- Main body of a pluggable optical module: carries all other parts, leads heat to a sink on its roof, contains radio noise. 100,000 a year; 0 to 70 °C.
- Datum, mm: x centreline, y port face, z nose underside.
- Cage: body 18.35 wide, z 1.5–10, y 18.8–71.2. Stop y 67. Side flaps load shoulders at y 37.4, 125 N together.
- LC plugs: ports 4.65–4.75 square, x ±3.125, z 5.2.
- Receptacles on those axes: barrels 2.9; flanges 4.0, y 15.0–15.8, pushed back by 10 N.
- Board top z 4.75.
- Heat sources at x ±3.125: boxes, top z 8.3, y 20–32; chips, top z 5.65, y 43.7. Pads 1.0, squeezed 20%.
- Cover from below: M1.6 screws at x ±6.2, y 16.9 and 54. Between them it is a channel, x ±7.15, y 18.6–50, walls up to z 6.65.
- Gaskets: one in front of the receptacles' flanges, from y 14.3; strips 1.0 thick over and under the board, y 61.0–62.3, squeezed to 0.8; beads 0.6 high on the channel's walls, squeezed to 0.45.
- Release arms, 5.5 × 0.4 with tips 2.2 high, slide 1.8 along both sides at z 5.55, outer faces x ±9.05; they dip to ±8.3 in front of the shoulders, and their tips stand at ±9.15 to lift the flaps.
- Handle pivot pins, 1.2 shanks: y 3.5, z 1.8.

Ports, shoulders and stop must agree closely, so one part holds them all. At this volume that part is die-cast zinc, nickel plated for conducting seams. Slides form the ports from the front and the arm channels from each side; the inside opens downward.

Each port starts at 4.74 and has only 0.2° of draft, so the front 9 mm lose 0.06 and stay in range.

Each shoulder is two lands 1.65 tall, above and below the arm's tip. If the flaps catch only 0.25 of their depth, 125 / (4 × 1.65 × 0.25) = 76 MPa.

The roof is 0.9 thick over the optical boxes, which leaves their pads 0.8. A pedestal reaches down to z 6.45 to do the same for the chips.

The receptacles' saddles are 3.0 wide, so that 2.9 barrels drop in. A groove behind the ports takes the flanges and their 10 N. The pivot holes are reamed after casting and pass 0.4 below the port floors.

CAD program (build123d, mm):

```python
"""Shell."""

from math import copysign, cos, radians, sin, tan
from build123d import *

WIDTH, HEIGHT, BOTTOM, EDGE_R = 18.35, 8.5, 1.5, 0.25
HALF, TOP = WIDTH / 2, BOTTOM + HEIGHT
NOSE_Y, NOSE_TOP = 18.8, 10.8
STOP_Y = NOSE_Y + 48.2  # the face that meets the cage's tab
TIP_Y = STOP_Y + 4.2
LATCH_Y = STOP_Y - 29.6
WALL_END, SHELF_Z, SHELF_TOP, EAR = 63.1, 7.5, 8.2, 0.6
KEY_X, KEY_Y, RIGHT_EAR_Y = 6.9, 50.3, 68.2  # key recess in the roof
SIGHT_X, SIGHT_Y, SIGHT = 6.35, 68.7, 1.9  # windows in the shelf over the card
PIT_Y, PIT = 60, (0.6, 1.2, 0.3)
DRAFT, FINE_DRAFT, PLAY, GAP = 1.5, 0.6, 0.05, 0.1
BLOCK_HALF, BLOCK_Y, BLOCK_Z = 7.5, 9, 0.5
LC_X = 6.25 / 2
LC_Z = 5.2
LC_PORT = 4.69
MOUTH, PORT_DRAFT, PORT_LEAD = LC_PORT + PLAY, 0.2, 0.1  # draft and nickel stay within the standard's 4.65 to 4.75
RAIL_TOP, RAIL_GAP, CAP_Y, CAP_Z, CAP_GAP = 8.4, 3.5, 2.7, 10, 2.7  # slot for the plug's lever, and the cap that its ears catch behind
RAMP_Y, RAMP_TOP, RAMP_R = 1.2, 10.2, 4
CLIP_HALF, CLIP_H, CLIP_DEPTH = 2.95, 1.2, 1.5  # notches for the duplex clip
CATCH_Y, WINDOW_L = 4.8, 2.4  # the plug's latch ears rise into this window
BACK_Y = CATCH_Y + 8.8
LEDGE_Z = 2.1
REAR_LEDGE_Z = 2.6
COVER_HALF = 8.1
CHANNEL_HALF = 7.15
CHANNEL_Y = 18.6
CHANNEL_END = 50
CHANNEL_TOP = 6.65
ROOM_HALF, ROOM_Y, ROOM_END, ROOM_TOP, PORT_TOP = 6.5, 17.5, 60.9, 9.1, 9.6
SLOT_HALF = 5.3
SLOT_Y = 14.3
SLOT_END = 15.8
SLOT_LEAD = 0.2
SEAT_HALF, SEAT_Y, RAIL_W, RELIEF = 7.5, 49, 0.6, 0.3  # the board's edges lie between seat and rails; the rear walls stand off its tracks
PEDESTAL_HALF, PEDESTAL_L, REAR_HALF, ROOT_R = 5.4, 4.6, 6.25, 0.4
SCREW_X, NOSE_SCREW_Y, REAR_SCREW_Y, BOSS_D = 6.2, 16.9, 54, 3
SCREW_D = 1.6
SCREW_PITCH = 0.35
TAP_DEPTH, DRILL_DEPTH = 3.7, 4.3
SCREWS = [(s * SCREW_X, y, z) for y, z in ((NOSE_SCREW_Y, LEDGE_Z), (REAR_SCREW_Y, REAR_LEDGE_Z)) for s in (-1, 1)]  # the foot of each boss
STRIP, STRIP_GAP, STRIP_END = (13, 1.3, 1), 0.8, WALL_END - 0.7  # flat strips over and under the card, squeezed 20%
SEAM_Z = CHANNEL_TOP + 0.45
GASKET_ROOM = 4.3
SHEET = 0.4
ARM_X = 8.65
ARM_Z, ARM_H, TONGUE_H, ARM_GAP = 5.55, 5.5, 2.2, 0.15
JOG_Y = 9.4
DIP_Y = 32.7
LIFT_Y = LATCH_Y + 0.2
TONGUE_END = 39.5
POCKET_X, SHOULDER_LEAD = 7.9, (0.15, 0.85)  # the dip slides on the pocket's floor; a lifted flap leaves the shoulder over its lead of 10 degrees
PIVOT_Y = 3.5
PIVOT_Z = 1.8
SHANK_D = 1.2
PIN_HOLE_DEPTH = 2.1
DRIVE_Y = 7.3
DRIVE_Z = 2.8
SWING, CAM_LEAN = 55, 13
LEAN_Z, LEAN = 5, 3  # from this height up the port block's sides lean in, so that the release's side plates can spring inward as the handle clicks open or shut


def swung(angle):
    """Where the pin by which the handle drives the release arms stands, in y and z, when the handle has swung by angle."""
    y, z, a = DRIVE_Y - PIVOT_Y, DRIVE_Z - PIVOT_Z, radians(angle)
    return PIVOT_Y + y * cos(a) - z * sin(a), PIVOT_Z + y * sin(a) + z * cos(a)


CAM_END_Z = swung(SWING)[1]
CAM_END_Y = DRIVE_Y - (CAM_END_Z - DRIVE_Z) * tan(radians(CAM_LEAN))
STROKE = CAM_END_Y - swung(SWING)[0]
BARREL_D = 2.9
SADDLE_R = BARREL_D / 2 + PLAY  # the crown of the shell's saddle sets the optical axis, and its flanks stand clear; the box floats between two pads
PAD_GAP = 0.8
BOARD_T = 1
BOARD_Z = BOTTOM + 2.25
BOARD_TOP = BOARD_Z + BOARD_T
CHIP_Y, CHIP = 43.7, (4, 4, 0.9)
PEDESTAL_Z = BOARD_TOP + CHIP[2] + PAD_GAP
ON_FLOOR = (Align.CENTER, Align.CENTER, Align.MIN)
HANGING = (Align.CENTER, Align.CENTER, Align.MAX)


def both_sides(points):
    """A closed outline from its right half."""
    return [*points, *[(-x, y) for x, y in reversed(points) if x]]


def across(y):
    """The plane at y, drawn in x and z; it extrudes toward the front."""
    return Plane.XZ.offset(-y)


def block(x0, x1, y0, y1, z0, z1, draft=0, radius=0, mode=Mode.ADD):
    """A block that narrows from z0 to z1 by its draft; the radius rounds all edges but those of its base."""
    with BuildPart(mode=Mode.PRIVATE) as solid:
        with BuildSketch(Plane.XY.offset(z0)):
            with Locations(((x0 + x1) / 2, (y0 + y1) / 2)):
                Rectangle(x1 - x0, y1 - y0)
        extrude(amount=z1 - z0, taper=draft)
        if radius:
            fillet(solid.edges().filter_by(lambda e: abs(e.center().Z - z0) > 0.01), radius)
    add(solid.part, mode=mode)


def at_corner(sketch, *points):
    return [v for v in sketch.vertices() if any(abs(v.X - x) + abs(v.Y - y) < 1e-4 for x, y in points)]


def lc_port():
    """The room of one LC port, drawn out to the front: plug frame, lever slot, ear pocket and clip notches."""
    floor = LC_Z - MOUTH / 2
    with BuildPart() as port:
        for side, depth, draft in ((MOUTH, BLOCK_Y, PORT_DRAFT), (MOUTH + 2 * PORT_LEAD, 2 * PORT_LEAD, 35)):
            with BuildSketch(across(0)) as mouth:
                with Locations((0, LC_Z)):
                    Rectangle(side, side)
                fillet(mouth.vertices().group_by(Axis.Y)[-1], 0.35)
            extrude(amount=-depth, taper=draft)
        for width, z0, z1, depth in ((RAIL_GAP, LC_Z, CAP_Z, BLOCK_Y), (MOUTH, RAIL_TOP, CAP_Z, CATCH_Y), (MOUTH, RAIL_TOP, NOSE_TOP + 1, CAP_Y), (CAP_GAP, LC_Z, NOSE_TOP + 1, CATCH_Y)):
            with BuildSketch(across(0)):
                with Locations((0, (z0 + z1) / 2)):
                    Rectangle(width, z1 - z0)
            extrude(amount=-depth, taper=FINE_DRAFT)
        with BuildSketch(Plane.XY.offset(floor + PLAY)):
            Polygon(*both_sides([(CLIP_HALF, 0), (CLIP_HALF - 0.1, CLIP_DEPTH / 2), (LC_PORT / 2, CLIP_DEPTH)]), align=None)
        extrude(amount=CLIP_H)
    return port.part


def latch_channel():
    """The right side's channel for the slider's arm, with the pocket and shoulders that the cage's flap catches."""
    floor, (lead_x, lead_y) = ARM_X - GAP, SHOULDER_LEAD
    with BuildPart() as channel:
        with BuildSketch(Plane.XY.offset(ARM_Z)):
            Polygon((BLOCK_HALF, BLOCK_Y), (HALF, BLOCK_Y), (HALF, LATCH_Y + lead_y), (HALF - lead_x, LATCH_Y), (POCKET_X, LATCH_Y), (POCKET_X, LIFT_Y - STROKE - 0.6),
                    (floor, DIP_Y - STROKE - 0.3), (floor, JOG_Y + 0.2 + floor - BLOCK_HALF), (BLOCK_HALF, JOG_Y + 0.2), align=None)
        extrude(amount=ARM_H / 2 + ARM_GAP, both=True)
        block(POCKET_X, HALF, LATCH_Y, TONGUE_END + 0.4, ARM_Z - TONGUE_H / 2 - ARM_GAP, ARM_Z + TONGUE_H / 2 + ARM_GAP)
        with BuildSketch(across(BLOCK_Y)):
            Polygon((BLOCK_HALF, LEAN_Z), (HALF, LEAN_Z), (HALF, NOSE_TOP), (BLOCK_HALF - (NOSE_TOP - LEAN_Z) * tan(radians(LEAN)), NOSE_TOP), align=None)
        extrude(amount=BLOCK_Y - RAMP_Y)
    return channel.part


def cover_plan(play):
    """Wide at the screws, and as narrow as its channel between them."""
    half, waist, front, corner = COVER_HALF + play, CHANNEL_HALF + play, BLOCK_Y + GAP - play, 1.3
    return both_sides([(half - corner, front), (half, front + corner), (half, NOSE_Y + play), (waist, NOSE_Y + play), (waist, SEAT_Y - play), (half, SEAT_Y - play), (half, WALL_END + play)])


def shell_casting():
    """The shell before it is drilled."""
    port, channel = lc_port(), latch_channel()
    with BuildPart() as shell:
        # Body, nose and port block
        for y0, y1, z0, z1 in ((NOSE_Y, TIP_Y, BOTTOM, TOP), (BLOCK_Y, NOSE_Y, 0, NOSE_TOP)):
            with BuildSketch(across(y1)):
                with Locations((0, (z0 + z1) / 2)):
                    RectangleRounded(WIDTH, z1 - z0, EDGE_R)
            extrude(amount=y1 - y0)
        with BuildPart() as ports:
            with BuildSketch(across(BLOCK_Y)) as face:
                Polygon(*both_sides([(BLOCK_HALF, BLOCK_Z), (BLOCK_HALF, NOSE_TOP)]), align=None)
                fillet(face.vertices().group_by(Axis.Y)[-1], 0.6)
                fillet(face.vertices().group_by(Axis.Y)[0], SHEET)
            extrude(amount=BLOCK_Y)
            foot = (RAMP_Y, RAIL_TOP + RAMP_Y * tan(radians(FINE_DRAFT)))
            with BuildSketch(Plane.YZ):
                with BuildLine():
                    Polyline((CAP_Y, RAMP_TOP), (CAP_Y, NOSE_TOP), (0, NOSE_TOP), (0, RAIL_TOP), foot)
                    RadiusArc(foot, (CAP_Y, RAMP_TOP), RAMP_R)
                make_face()
            extrude(amount=HALF, both=True, mode=Mode.SUBTRACT)
            with BuildSketch() as plan:
                Polygon(*both_sides([(BLOCK_HALF, 0), (BLOCK_HALF, BLOCK_Y)]), align=None)
                fillet(plan.vertices().group_by(Axis.Y)[0], EDGE_R)
            extrude(amount=NOSE_TOP, mode=Mode.INTERSECT)
        # Latch channels and LC ports
        add([channel, channel.mirror(Plane.YZ)], mode=Mode.SUBTRACT)
        for x in (-LC_X, LC_X):
            add(port.moved(Pos(x, 0, 0)), mode=Mode.SUBTRACT)
            block(x - MOUTH / 2, x + MOUTH / 2, CATCH_Y - PLAY, CATCH_Y + WINDOW_L, NOSE_TOP, LC_Z + 2, FINE_DRAFT, mode=Mode.SUBTRACT)
        # Underside: rebate for the cover, rooms for its channel, the optics and the board
        with BuildSketch(Plane.XY.offset(LEDGE_Z)):
            Polygon(*cover_plan(GAP), align=None)
        extrude(amount=-LEDGE_Z, taper=-DRAFT, mode=Mode.SUBTRACT)
        for half, y0, y1, top, draft, radius in ((CHANNEL_HALF + GAP, CHANNEL_Y - GAP, CHANNEL_END + GAP, SEAM_Z, FINE_DRAFT, 0),
                                                 (COVER_HALF + GAP, SEAT_Y - GAP, WALL_END + GAP, REAR_LEDGE_Z, DRAFT, 0),
                                                 (SEAT_HALF + PLAY, SEAT_Y - GAP, WALL_END + GAP, BOARD_TOP, FINE_DRAFT, 0),
                                                 (SEAT_HALF - RAIL_W + PLAY, SEAT_Y, ROOM_END, SEAM_Z, DRAFT, ROOT_R),
                                                 (ROOM_HALF, ROOM_Y, CHIP_Y - PEDESTAL_L / 2, ROOM_TOP, DRAFT, ROOT_R),
                                                 (REAR_HALF, CHIP_Y + PEDESTAL_L / 2, ROOM_END, ROOM_TOP, DRAFT, ROOT_R)):
            block(-half, half, y0, y1, LEDGE_Z, top, draft, radius, Mode.SUBTRACT)
        block(-PEDESTAL_HALF, PEDESTAL_HALF, CHIP_Y - PEDESTAL_L / 2, CHIP_Y + PEDESTAL_L / 2, SEAM_Z, PEDESTAL_Z, DRAFT)
        for end, depth in ((WALL_END + GAP, RELIEF), (STRIP_END, STRIP_GAP)):
            block(-STRIP[0] / 2 - GAP, STRIP[0] / 2 + GAP, ROOM_END - 1, end, BOARD_TOP, BOARD_TOP + depth, DRAFT, mode=Mode.SUBTRACT)
        for x, y, z in SCREWS:
            with BuildSketch(Plane.XY.offset(z)):
                SlotCenterPoint((copysign(SCREW_X + 0.3, x), y), (x, y), BOSS_D)
            extrude(amount=ROOM_TOP - z, taper=-FINE_DRAFT)
        # Groove of the port gasket with its funnel; rear ends of the ports, and the saddles of the receptacles
        block(-SLOT_HALF, SLOT_HALF, SLOT_Y - PLAY, SLOT_END + PLAY, LEDGE_Z, LC_Z + GASKET_ROOM / 2, FINE_DRAFT, mode=Mode.SUBTRACT)
        block(-SLOT_HALF, SLOT_HALF, SLOT_Y - PLAY - SLOT_LEAD, SLOT_END + PLAY + SLOT_LEAD, LEDGE_Z, LEDGE_Z + 1, 15, mode=Mode.SUBTRACT)
        for x in (-LC_X, LC_X):
            for width, top in ((MOUTH + PLAY, LC_Z + MOUTH / 2), (RAIL_GAP, PORT_TOP)):
                block(x - width / 2, x + width / 2, BLOCK_Y - GAP, BACK_Y, LEDGE_Z, top, FINE_DRAFT, mode=Mode.SUBTRACT)
            with BuildSketch(across(ROOM_Y + 0.5)):
                with Locations((x, LC_Z + BARREL_D / 2 - SADDLE_R)):
                    Circle(SADDLE_R)
                    Polygon(*both_sides([(SADDLE_R + PLAY, LEDGE_Z - LC_Z), (SADDLE_R, 0)]), align=None)
            extrude(amount=ROOM_Y + 1 - BACK_Y, mode=Mode.SUBTRACT)
        # Tail: open under the shelf, stop face between two ears, key recess on the right, sight holes over the fingers
        with BuildSketch(Plane.YZ) as side:
            Polygon((0, 0), (WALL_END - SHELF_Z * tan(radians(FINE_DRAFT)), 0), (WALL_END, SHELF_Z), (TIP_Y, SHELF_Z), (TIP_Y, TOP), (STOP_Y, TOP), (STOP_Y, NOSE_TOP), (0, NOSE_TOP), align=None)
            fillet(at_corner(side, (TIP_Y, TOP)), 0.5)
        extrude(amount=WIDTH, both=True, mode=Mode.INTERSECT)
        with BuildSketch() as outline:
            Polygon(*both_sides([(HALF, 0), (HALF, TIP_Y)]), align=None)
            fillet(outline.vertices().group_by(Axis.Y)[-1], EDGE_R)
        extrude(amount=NOSE_TOP, mode=Mode.INTERSECT)
        inner = HALF - EAR
        with BuildSketch(Plane.XY.offset(SHELF_TOP)) as recess:
            Polygon((-inner, STOP_Y), (KEY_X, STOP_Y), (KEY_X, KEY_Y), (inner, KEY_Y), (inner, TIP_Y), (-inner, TIP_Y), align=None)
            fillet(at_corner(recess, (-inner, STOP_Y), (KEY_X, KEY_Y)), 0.6)
        extrude(amount=TOP - SHELF_TOP, mode=Mode.SUBTRACT)
        with BuildSketch(Plane.YZ.offset(inner)) as notch:
            Polygon((KEY_Y, SHELF_TOP), (RIGHT_EAR_Y, SHELF_TOP), (RIGHT_EAR_Y, TOP), (KEY_Y, TOP), align=None)
            fillet(at_corner(notch, (RIGHT_EAR_Y, SHELF_TOP)), 1.2)
        extrude(amount=EAR, mode=Mode.SUBTRACT)
        with BuildSketch(Plane.XY.offset(SHELF_Z)):
            with Locations((-SIGHT_X, SIGHT_Y), (SIGHT_X, SIGHT_Y)):
                RectangleRounded(SIGHT, SIGHT, 0.5)
        extrude(amount=SHELF_TOP - SHELF_Z, mode=Mode.SUBTRACT)
        with Locations((KEY_X + PIT[0] / 2, PIT_Y, SHELF_TOP)):
            Box(*PIT, align=HANGING, mode=Mode.SUBTRACT)
    return shell.part


def drilled(d, depth):
    """A drilled hole with its point, from z = 0 upward."""
    with BuildPart() as hole:
        with BuildSketch(Plane.XZ):
            Polygon((0, 0), (d / 2, 0), (d / 2, depth), (0, depth + d / 2 / tan(radians(59))), align=None)
        revolve(axis=Axis.Z)
    return hole.part


casting, core_hole, pin_hole = shell_casting(), drilled(SCREW_D - SCREW_PITCH, DRILL_DEPTH), drilled(SHANK_D, PIN_HOLE_DEPTH)
with BuildPart() as shell:
    add(casting)
    with Locations(*SCREWS):
        add(core_hole, mode=Mode.SUBTRACT)
        Cylinder(SCREW_D / 2, TAP_DEPTH, align=ON_FLOOR, mode=Mode.SUBTRACT)
    with Locations(*[Location((s * BLOCK_HALF, PIVOT_Y, PIVOT_Z), (0, -s * 90, 0)) for s in (-1, 1)]):
        add(pin_hole, mode=Mode.SUBTRACT)

result = shell.part
```
